The 12 V socket on a generator's front panel stands open to the weather whenever nothing is plugged in. It needs a closure that can be pulled off with the fingers and can't get lost. The socket's round rim is 25.6 mm across and 2 mm high, round a 21 mm bore. The panel is 1.2 mm steel and has a free 3.8 mm hole, 10 mm to the right of the socket's centre and 17 mm below it. An outlet's frame stands 15 mm to the left of the centre, and a breaker begins 17 mm above it. Expect 50,000 pieces a year.

Closing, gripping and staying attached can all be done by one rubber piece, so I press it in EPDM with its strap and stud in the same mould.

The body is a 28.6 mm square with 10 mm corners, 6 mm high. That just passes the outlet's frame, and the flat sides give the fingers a hold. A 25 mm recess stretches over the 25.6 mm rim and keeps the cover on. A 2.2 mm roof closes the bore, with a shallow ring on its face.

A strap, 2.6 mm wide and 2 mm thick, leaves the lower edge in a loop about 35 mm long, so the cover can hang aside while a plug is in. It ends in a stud with a 4 mm neck, which fills the panel's hole. The 5 mm barb behind it is squeezed through once, and its tapered tip leads it in.

The part in CadQuery (millimetres):

```python
"""DC socket cover."""

import cadquery as cq

PANEL_T = 1.2

BACK = -PANEL_T
SOCKET_TETHER = [(-5, -10), (-5, -22), (1, -29), (8, -25), (10, -17)]


def tether(points):
    """A flat strap that ends in a barbed stud through the panel."""
    line_width = 2.6
    path = cq.Edge.makeSpline([cq.Vector(x, y, 0) for x, y in points])

    # both sides of the strap, half a width from its centre line
    left, right = [], []
    for i in range(61):
        p, t = path.positionAt(i / 60), path.tangentAt(i / 60)
        dx, dy = -t.y * line_width / 2, t.x * line_width / 2
        left.append((p.x + dx, p.y + dy))
        right.append((p.x - dx, p.y - dy))

    strap = (
        cq.Workplane("XY")
        .spline(left)
        .lineTo(*right[-1])
        .spline(right[::-1])
        .close()
        .extrude(2)
    )
    stud = (
        cq.Workplane("XZ", origin=(*points[-1], 0))
        .polyline([
            (0, 2.6), (3.5, 2.6), (3.5, 0), (2, 0),
            (2, BACK - 0.1), (2.5, BACK - 0.6), (1.5, -4), (0, -4),
        ])
        .close()
        .revolve(360, (0, 0, 0), (0, 1, 0))
    )
    return strap.union(stud)


cover = (
    cq.Workplane("XY")
    .rect(28.6, 28.6)
    .extrude(6)
    .edges("|Z")
    .fillet(10)
    .union(tether(SOCKET_TETHER))
    .cut(cq.Workplane("XY").circle(25 / 2).extrude(2.1))
    .cut(cq.Workplane("XY").circle(21 / 2).extrude(3.8))
    .cut(cq.Workplane("XY", origin=(0, 0, 5.3)).circle(17 / 2).circle(14 / 2).extrude(0.7))
)

result = cover
```
